- Closes the mouth of a wound stator slot: keeps the wires in, and insulates them from the tooth tips.
- Datum: the motor axis. The core is 110 mm long.
- The mouth is 2.5 mm wide out to 41 mm radius, then widens to 5.6 mm at 42 mm. From there the flanks open outward by 7.5 degrees each.
- The flanks carry a 0.25 mm lining from 42 mm radius outward, which stands 3 mm out of each end of the core.
- A rotor of 39.35 mm radius turns inside.
- Pushed in from the end, together with the wires.
- 155 °C, up to 650 V to the core, varnished in place.
- Every slot needs one: 120,000 a year.

A solid stick would fill the mouth's end of the slot and take room from the copper. A folded arch does the same work with 0.35 mm of wall, so the wires can fill it from behind.

Its round nose bears under both tooth tips and dips slightly into the mouth, to 40.8 mm radius, still 1.4 mm from the rotor. Its legs run inside the lining out to 46 mm radius. The lap of 4 mm leaves no straight gap from wire to tooth.

At 116 mm it's as long as the lining, so the closure is complete over the core's edges too. The material is polyester film faced with aramid paper, stiff enough to be pushed the length of the slot. It's cut on a steel-rule die and folded hot over a form.

CAD program (build123d, mm):

```python
"""Slot wedge. A hollow wedge: it bears under the tooth tips, and its legs lie between the liner and the wires."""

import math
from build123d import *

STACK_L = 110
SLOTS = 24
TOOTH_W = 5.4
SLOT_PITCH = 360 / SLOTS
LINER_T, CUFF, VARNISH = 0.25, 3, 0.02
WEDGE_T, WEDGE_CENTRE_R, WEDGE_END_R = 0.35, 43.5, 46  # the liner runs up to the tooth tips, and the wedge laps 4 inside it


def polar(radius, angle):
    return radius * math.cos(math.radians(angle)), radius * math.sin(math.radians(angle))


def slot_half(radius, inset=0.0):
    """Half the width of a slot between parallel teeth."""
    angle = math.radians(SLOT_PITCH / 2)
    return (radius * math.sin(angle) - TOOTH_W / 2 - inset) / math.cos(angle)


def arch(inset, end):
    """The mouth's end of a slot: a round nose under the tooth tips, and straight flanks out to the radius end."""
    radius = slot_half(WEDGE_CENTRE_R, inset) * math.cos(math.radians(SLOT_PITCH / 2))
    along, across = polar(radius, 90 + SLOT_PITCH / 2)
    flank = [(end, slot_half(end, inset)), (WEDGE_CENTRE_R + along, across)]
    with BuildSketch() as sketch:
        with BuildLine():
            sides = Polyline(*((x, -y) for x, y in reversed(flank)), *flank)
            ThreePointArc(sides @ 1, (WEDGE_CENTRE_R - radius, 0), sides @ 0)
        make_face()
    return sketch.face()


with BuildPart() as wedge:
    with BuildSketch():
        add(arch(LINER_T + VARNISH, WEDGE_END_R))
        add(arch(LINER_T + VARNISH + WEDGE_T, WEDGE_END_R + 1), mode=Mode.SUBTRACT)
    extrude(amount=STACK_L / 2 + CUFF, both=True)

result = wedge.part
```
